- Stiffens the floor of a soft shopping bag on a small robot, and keeps heavy goods from sliding forward.
- Datum: a line across the robot above its front axle; distances run rearward from it.
- Bag floor, inside: from −75 to 225, about 240 wide in front and narrower toward the rear.
- Support: two strips, 50 wide, centred 42 each side of the middle, from −34 to 156. Behind them the bag hangs free.
- The bag's front wall leans back, from about −90 near the floor to −70 at 145 mm and −57 at 220 mm above it.
- Load: 22.7 kg of shopping, spread over the floor. Braking at 1.5 m/s² pushes it forward. Its centre must stay well behind the axle.
- Gets wet from leaking packs; must lift out for cleaning.
- One per robot, 100 a year.

Wet shopping and a board that lifts out suggest plain polypropylene sheet, 3 mm thick. It is laser-cut to the bag's outline with 30 mm corners, and needs no finish.

The front part is bent up hot to form an apron, 170 wide and 160 long, rising forward at 65 degrees from 20 mm behind the axle. Goods come up against it before they reach the bag's nose. Its top stays some 20 mm short of the bag's front, which backs it if it is pushed hard.

Beside the apron two horns 26 mm wide run on into the front corners and keep the cloth flat there. Round-ended slots separate them from the bend, so that it doesn't tear.

The rear edge reaches 62 mm past the strips. With 223 N spread behind the apron, about 0.0055 MPa, the root there sees 0.0055 × 62²/2/1.5 = 7 MPa, a fraction of the sheet's strength.

The model, in CadQuery:

```python
"""Floor board. Y runs rearward from a line 76 behind the brief's datum, so the axle lies at y = -76; Z runs up from the board's underside."""

import math
import cadquery as cq

FLOOR_BOARD = [(115, -143), (115, 25), (80, 142)]
FLOOR_BOARD_T = 3
FLOOR_BOARD_R = 30
APRON_Y, APRON_W, APRON_L, APRON_SLOPE, APRON_R, APRON_RELIEF = -56, 170, 160, 65, 6, 4  # keeps the goods out of the bag's nose, and behind the axle


def polar(r, angle, at=(0, 0)):
    return (at[0] + r * math.cos(math.radians(angle)), at[1] + r * math.sin(math.radians(angle)))


def apron_root():
    """The y at which the apron's bend starts."""
    return APRON_Y + (APRON_R + FLOOR_BOARD_T / 2) * math.tan(math.radians(APRON_SLOPE / 2))


def floor_board():
    """Without its apron; the two horns beside that reach into the bag's front corners."""
    root = cq.Workplane("XY", origin=(0, apron_root(), 0))
    notch = root.center(0, -APRON_L / 2).rect(APRON_W + 2 * APRON_RELIEF, APRON_L).extrude(FLOOR_BOARD_T)
    reliefs = (
        root.rarray(APRON_W + APRON_RELIEF, 1, 2, 1)
        .slot2D(2 * APRON_RELIEF, APRON_RELIEF, 90)
        .extrude(FLOOR_BOARD_T)
    )
    return (
        cq.Workplane("XY")
        .polyline(FLOOR_BOARD + [(-x, y) for x, y in FLOOR_BOARD[::-1]])
        .close()
        .extrude(FLOOR_BOARD_T)
        .edges("|Z")
        .fillet(FLOOR_BOARD_R)
        .cut(notch)
        .cut(reliefs)
        .edges("|Z")
        .edges("<Y")
        .fillet(APRON_RELIEF)
    )


def apron():
    """Bent sheet, from its lap in the floor board up to its rounded top corners."""
    m, outer = FLOOR_BOARD_T / 2, APRON_R + FLOOR_BOARD_T
    lap = apron_root() + 2 * APRON_RELIEF
    bend = (apron_root(), outer)
    tip = polar(APRON_L, 180 - APRON_SLOPE, (APRON_Y, m))
    middle, end = -90 - APRON_SLOPE / 2, -90 - APRON_SLOPE
    return (
        cq.Workplane("YZ")
        .moveTo(lap, 0)
        .lineTo(apron_root(), 0)
        .threePointArc(polar(outer, middle, bend), polar(outer, end, bend))
        .lineTo(*polar(m, end, tip))
        .lineTo(*polar(-m, end, tip))
        .lineTo(*polar(APRON_R, end, bend))
        .threePointArc(polar(APRON_R, middle, bend), (apron_root(), FLOOR_BOARD_T))
        .lineTo(lap, FLOOR_BOARD_T)
        .close()
        .extrude(APRON_W / 2, both=True)
        .faces(">Z")
        .edges("not |X")
        .fillet(FLOOR_BOARD_R)
    )


result = floor_board().union(apron())
```
